Two drag chains meet at a moving upright, and their leads pass from one to the other. One bracket must hold both chain ends. Its datum is an M4 slot nut in the upright's outer side; a second M4 thread lies 16 mm behind it at the same height, flush with that side. The lift chain's end has a flat top 8.5 mm below the datum, with two M3 screws 10 mm apart, their middle 30.5 mm out and 11 mm forward. The base chain's end has its flat top 17 mm above the datum, with the same screws 22.5 mm out and 78 mm back. Both sets of screws come from below. The leads climb between the two ends and need tying down. A lift runs down the upright's front: its carriage passes 20 mm in front of the datum, and its switch flag, which reaches back to 11 mm in front, comes down to 8.5 mm above the datum. The upright moves at 255 mm/s with stops of 2 m/s², but the chains pull with only a few newtons. 200 a year.

The two flat tops lie 25.5 mm apart in height, so a C-shaped piece of sheet with a tab at each level reaches both. I laser-cut it from 1.5 mm stainless 304 and bend it twice. Each chain end hangs under its tab.

The lower tab is 48 mm wide and 62 mm long. Behind it only a 10 mm lip remains, which stiffens the wall and leaves the leads room to climb. The upper tab covers just the last 36 mm of the 110 mm length. In front of it the wall is cut down to 14 mm, so the leads and a driver get in from above, and the lift's flag stays 3 mm clear of it.

Sheet this thin would give an M3 screw three turns of thread, so pressed-in nuts take the chains' screws. They must be of the hardened stainless grade, as ordinary ones don't hold in 304. Two slots of 12 × 3.5 mm in the lower tab take cable ties.

The part in build123d (millimetres):

```python
"""Chain bracket."""

import functools
from build123d import *

SPAN = 432  # between the base modules
BASE_CAR = 226.5  # each carriage's middle, from its motor's flange
CLEAR = {3: 3.4, 4: 4.5, 5: 5.5, 6: 6.6}
CLINCH_HOLE = 4.2
BEAM_W = 40
BEAM_H = 20
FOOT_LEG = 12
FOOT_BACK = 26.5  # the leg's face, behind the carriage's middle
UPRIGHT_Y = BASE_CAR + FOOT_BACK
SHEET = 1.5
SHEET_R = 2.5  # outer corners
TRAY_UP = 7
TRAY_LANE = 22.5  # the chain's middle, from the extrusion's side
LINK_PLATE_Y = 226
LINK_PLATE_L, LINK_PLATE_W, LINK_PLATE_H = 62, 48, 14
LINK_PLATE_SCREW = 8.5  # height of its screws
LINK_TAB, LINK_TAB_W, LINK_LIP = (74, 110), 36, 10  # its upper tab for the base chain: from, to and width; the lip that stiffens it
TIE_SLOTS, TIE_SLOT_AT, TIE_SLOT = (14, 41), 30, (12, 3.5)  # slots for the ties that hold the leads; the ties are not drawn
BASE_R = 38
LINK_H = 20
END_HOLE, END_HOLES = 24, 10  # its two screws: from the pin, and apart
BASE_END, BASE_SLACK = 345, 1  # y of its moving end, which lies this much higher than its radius asks
LIFT_X = 266.5  # the lift chain hangs in this one plane
LIFT_START = (208, 80)


def spot(at, way, across=None):
    """A place whose z axis points out of a face."""
    return Plane(origin=at, z_dir=way, x_dir=across).location


def bent_section(*line, sheet=SHEET):
    """The section of a sheet that is bent square at each inner point of its middle line."""
    points = [Vector(p) for p in line]
    lefts = [(b - a).normalized().rotate(Axis.Z, 90) * (sheet / 2) for a, b in zip(points, points[1:])]
    shifts = [lefts[0], *(a + b for a, b in zip(lefts, lefts[1:])), lefts[-1]]
    with BuildSketch() as section:
        with BuildLine():
            Polyline(*(p + s for p, s in zip(points, shifts)), *[p - s for p, s in zip(points, shifts)][::-1], close=True)
        make_face()
        for point, shift, before, after in zip(points[1:], shifts[1:], lefts, lefts[1:]):
            inward = shift if before.cross(after).Z > 0 else -shift
            fillet(section.vertices().sort_by_distance(point + inward)[0], sheet)
            fillet(section.vertices().sort_by_distance(point - inward)[0], 2 * sheet)
    return section.sketch


SIDE_X = SPAN / 2 + BEAM_W / 2  # outer side of the right modules
LINK_PLATE_SCREWS = [y - LINK_PLATE_Y for y in (UPRIGHT_Y - BEAM_H / 2, UPRIGHT_Y + FOOT_LEG / 2)]
CHAIN_Z = BEAM_H / 2 + TRAY_UP + SHEET + LINK_H / 2  # of a chain's pins in a tray, above the extrusion's underside
BASE_END_Z = CHAIN_Z + 2 * BASE_R + BASE_SLACK
LINK_RISE = BASE_END_Z - LIFT_START[1]  # from the lift chain's fixed end to the base chain's moving end
LINK_PLATE_HOLES = [(x + side * END_HOLES / 2, high + SHEET, LINK_PLATE_Y - y) for side in (-1, 1)
                    for x, y, high in ((LIFT_X - SIDE_X, LIFT_START[0] + END_HOLE, 0), (TRAY_LANE, BASE_END - END_HOLE, LINK_RISE))]
LINK_PLATE_LINE = [(LINK_TAB_W, LINK_RISE + SHEET / 2), (SHEET / 2, LINK_RISE + SHEET / 2), (SHEET / 2, SHEET / 2), (LINK_PLATE_W, SHEET / 2)]


@functools.cache
def make_chain_bracket():
    """x out from the right upright's side, y up from the lift chain's end, z along, toward the front; each chain's end hangs under a tab.

    The datum, the slot nut in the upright's side, lies at x 0, y 8.5, z -17.
    """
    with BuildPart() as bracket:
        extrude(bent_section(*LINK_PLATE_LINE), amount=LINK_TAB[1], dir=(0, 0, -1))
        with Locations((0, LINK_PLATE_H, -LINK_TAB[0])):
            Box(LINK_TAB_W, LINK_RISE, LINK_TAB[0], align=Align.MIN, mode=Mode.SUBTRACT)
        with Locations((LINK_LIP, 0, -LINK_TAB[1])):  # the leads climb here
            Box(LINK_PLATE_W, SHEET, LINK_TAB[1] - LINK_PLATE_L, align=Align.MIN, mode=Mode.SUBTRACT)
        fillet(bracket.edges().filter_by(Axis.Y).filter_by_position(Axis.X, LINK_TAB_W - 1, LINK_PLATE_W + 1), SHEET_R)
        with Locations(*[spot((SHEET, LINK_PLATE_SCREW, -z), (1, 0, 0)) for z in LINK_PLATE_SCREWS]):
            Hole(CLEAR[4] / 2, SHEET)
        with Locations(*[spot(at, (0, 1, 0)) for at in LINK_PLATE_HOLES]):
            Hole(CLINCH_HOLE / 2, SHEET)
        with BuildSketch(Plane.XZ):  # for cable ties
            with Locations(*[(x, -TIE_SLOT_AT) for x in TIE_SLOTS]):
                SlotOverall(*TIE_SLOT, rotation=90)
        extrude(amount=-SHEET, mode=Mode.SUBTRACT)
    return bracket.part


result = make_chain_bracket()
```
